Four straps tie the top header of a bench press down to its two side posts, front and rear, and at the worst load of 66 kN each pulls with 16.8 kN. From the M12 bolt at the header's face, the M12 bolt at the post's face lies 428 mm lower, 76 mm further outboard and 31 mm further out from the header's face; the post ends 19 mm above its bolt, and an M6 bolt, 41 mm down the line between the two, joins front and rear straps and anchors a return spring of up to 273 N. A moving plate passes 24 mm inboard of that line, the air is damp, and 16,000 straps are needed a year.

At 16,000 a year a compound die is worth its cost, so the strap is pierced and blanked from S355 strip, then joggled on a brake and powder coated.

Bearing on the M12 bolts sets the 4 mm thickness: 16,800 N / (12 x 4 mm) = 350 MPa, just inside the steel's yield, where 3 mm would see 467 MPa. The 40 mm width leaves 16,800 / (27 x 4) = 156 MPa beside a 13 mm hole, and 4 mm of air to the moving plate.

Tension tries to straighten the joggle. Left free, the upper bend would lie 3.7 mm off the line of pull: 16,800 x 3.7 / 107 mm³ = 581 MPa, and it would open. So it sits 52 mm from the top hole, 11 mm past the M6 bolt that ties the straps together. The lower bend is 24 mm above its hole, close to the post's top, which it is pulled against. The ends are rounded about the bolts.

The model, in build123d:

```python
"""Strap. Joggled from the header's face out to the post's; x runs down from the top hole."""

from math import hypot
from build123d import *

METRIC = {6: (6.6, 10, 4, 5.2, 6.4, 12, 1.6), 10: (11, 16, 6.4, 8.4, 10.5, 20, 2), 12: (13, 18, 7.5, 10.8, 13, 24, 2.5)}
clear = {size: row[0] for size, row in METRIC.items()}
edge_break = 0.25  # brushed off the cut edges of the strap, which is too long to tumble
post_x = 154
post_y = 41
upper_z = 316
header_x = 78
header_z = 744
header_t = 20
strap_w, strap_t, strap_r, strap_top_flat, strap_low_flat, anchor_drop = 40, 4, 8, 52, 24, 41  # each bend lies next to what holds it straight
strap_span, strap_set = hypot(post_x - header_x, header_z - upper_z), post_y - header_t / 2


def cross_holes(plane, d, *places):
    """Through holes square to a plane of the piece in hand."""
    return [(plane.location * Pos(*place)) * Solid.make_cylinder(d / 2, 200, Plane.XY.offset(-100)) for place in places]


with BuildPart() as strap:
    with BuildLine(Plane.XZ) as middle:
        low, high = strap_t / 2, strap_set + strap_t / 2
        FilletPolyline((-strap_w, low), (strap_top_flat, low), (strap_span - strap_low_flat, high), (strap_span + strap_w, high), radius=strap_r + strap_t / 2)
    with BuildSketch(Plane.YZ.offset(-strap_w)), Locations((0, low)):
        Rectangle(strap_w, strap_t)
    sweep(path=middle.line)
    with BuildSketch(), Locations((strap_span / 2, 0)):
        SlotCenterToCenter(strap_span, strap_w)
    extrude(amount=strap_set + strap_t, mode=Mode.INTERSECT)
    chamfer(strap.edges().filter_by(Axis.Y, reverse=True).filter_by(Axis.Z, reverse=True), edge_break)
    add(cross_holes(Plane.XY, clear[12], (0, 0), (strap_span, 0)), mode=Mode.SUBTRACT)
    add(cross_holes(Plane.XY, clear[6], (anchor_drop, 0)), mode=Mode.SUBTRACT)

result = strap.part
```
